The top cover of a robot's base must come off by hand, without tools and without visible screws, and stay put when the robot rolls over thresholds. Four studs under the cover will plug into rubber grommets in the shell below. Please design the stud.

Heights count from the shell's upper face. The cover's underside is flat and lies 19.2 mm above it; the stud is fixed there. The grommet sits in a 12 mm hole in the shell and has an 8 mm bore. Its upper lip is 16 mm across and stands 2 mm high, and its lower end lies 5.4 mm below the datum. Underneath there is free room. People may lean a hand on the cover, so allow 100 N downward on each stud. Volume: 400 a year.

A stud this small costs little to print, and 400 a year wouldn't repay a mould. Sintered PA12 is tough enough to snap in and out many times.

The top is 14 mm across, for 154 mm² of glue under the cover, with 0.1 mm left for the adhesive. From there the head widens to 16 mm and rests on the grommet's upper lip, which is just as wide. An 11 mm shoulder would be too narrow: it ends 0.5 mm a side short of the edge of the shell's 12 mm hole, so a hand's 100 N pushes the rubber down through the hole. At 16 mm, 88 mm² of the shoulder lies over the shell, and the load presses the lip against the shell at about 1.1 MPa.

The neck is 8 mm thick and 7.4 mm long, which fills the grommet from lip to lip without play.

Below it the stud swells to 9.4 mm, so the rubber has to stretch by 0.7 mm a side before it lets go. Both flanks of the swelling slope. The lower one tapers to a 6 mm tip that finds the bore and spreads the rubber gently. The upper one stands at 45 degrees, so a firm pull frees the cover, but shaking doesn't.

The part in FreeCAD (millimetres):

```python
"""Deck stud. Its lower swelling slopes both ways, so that the cover pushes into its grommets and pulls out by hand.
Its shoulder is as wide as the grommet's lip, so that a load on the cover passes into the shell.
z counts from the floor; the shell's upper face lies at BASE_TOP_Z."""

import FreeCAD as App
import Part
from FreeCAD import Vector

BOND = 0.1
BASE_TOP_Z = 298
BASE_WALL = 3.4
DECK_Z, DECK_HIGH, DECK_WALL = 308, 12, 2.8
GROMMET_BORE = 8
GROMMET_HOLE = 12
GROMMET_LIP = 2


def spin(profile):
    """Revolves an outline of (radius, z) about z."""
    points = [Vector(r, 0, z) for r, z in profile]
    face = Part.Face(Part.makePolygon(points + points[:1]))
    return face.revolve(Vector(0, 0, 0), Vector(0, 0, 1), 360)


top, seat, under, neck = DECK_Z + DECK_HIGH - DECK_WALL - BOND, BASE_TOP_Z + GROMMET_LIP, BASE_TOP_Z - BASE_WALL - GROMMET_LIP, GROMMET_BORE / 2
pin = spin([(0, top), (7, top), (GROMMET_HOLE / 2 + GROMMET_LIP, seat), (neck, seat), (neck, under), (neck + 0.7, under - 0.7), (neck + 0.7, under - 1.5), (neck - 1, under - 4.5), (0, under - 4.5)])

result = pin
Part.show(result)
```
